A pair of these swings on a toy excavator's stick and guides the joint where a syringe pushes the bucket's link. They stand either side of the stick, 17.6 mm apart inside. At the lower end both sit on one 2 mm steel pin, which is free to turn in the stick; at the upper end, 21.5 mm away, the link's rectangular ends, 2.5 × 3 mm, must turn freely. Nothing else keeps the two parallel. The syringe's 14 N puts up to 8 N along the pair. The parts get wet at times and are fitted by hand; 40,000 are needed a year.

Four newtons each is little, so the question is how to keep the two in step. I let the pin do it: the lower hole is 1.9 mm, a press fit on the 2 mm pin, so pin and both rockers turn as one piece.

The upper hole is 4.2 mm. The link's end measures 3.9 mm across its corners, so it turns with 0.3 mm of play and needs no separate pin.

The rocker is laser-cut from 2.5 mm plywood. Its ends have radii of 4.5 and 7 mm, which leaves 3.5 mm of wood round the press fit, where the hole tries to split it, and 4.9 mm round the larger hole. Concave sides of 20 mm radius join the ends, and the waist is still 6.5 mm wide.

The model, in CadQuery:

```python
"""Rocker. Both are pressed on their pin, which turns in the stick: so they stay parallel, with the link between them."""

from math import acos, atan2, cos, degrees, hypot, radians, sin
import cadquery as cq

T = 2.5  # modelling plywood
TRUNNION_HOLE = 4.2
TIGHT_HOLE = 1.9
ROCKER_L = 21.5
ROCKER_RADII = (4.5, 7)
ROCKER_WAIST_R = 20


def polar(length, angle, start=(0, 0)):
    return start[0] + length * cos(radians(angle)), start[1] + length * sin(radians(angle))


def bearing(a, b):
    return degrees(atan2(b[1] - a[1], b[0] - a[0]))


def span(a, b):
    return hypot(b[0] - a[0], b[1] - a[1])


def apex(a, from_a, b, from_b):
    """The point at these distances from a and b, to the left of the way from a to b."""
    base = span(a, b)
    return polar(from_a, bearing(a, b) + degrees(acos((from_a**2 + base**2 - from_b**2) / (2 * from_a * base))), a)


small, big = ROCKER_RADII
eye = (ROCKER_L, 0)
waist = apex((0, 0), small + ROCKER_WAIST_R, eye, big + ROCKER_WAIST_R)
a, b = polar(small, bearing((0, 0), waist)), polar(big, bearing(eye, waist), eye)
a_below, b_below = (a[0], -a[1]), (b[0], -b[1])
narrow = waist[1] - ROCKER_WAIST_R

rocker = (
    cq.Workplane("XY")
    .moveTo(*a_below)
    .threePointArc((-small, 0), a)
    .threePointArc((waist[0], narrow), b)
    .threePointArc((ROCKER_L + big, 0), b_below)
    .threePointArc((waist[0], -narrow), a_below)
    .close()
    .moveTo(0, 0)
    .circle(TIGHT_HOLE / 2)
    .moveTo(*eye)
    .circle(TRUNNION_HOLE / 2)
    .extrude(T)
)

result = rocker
```
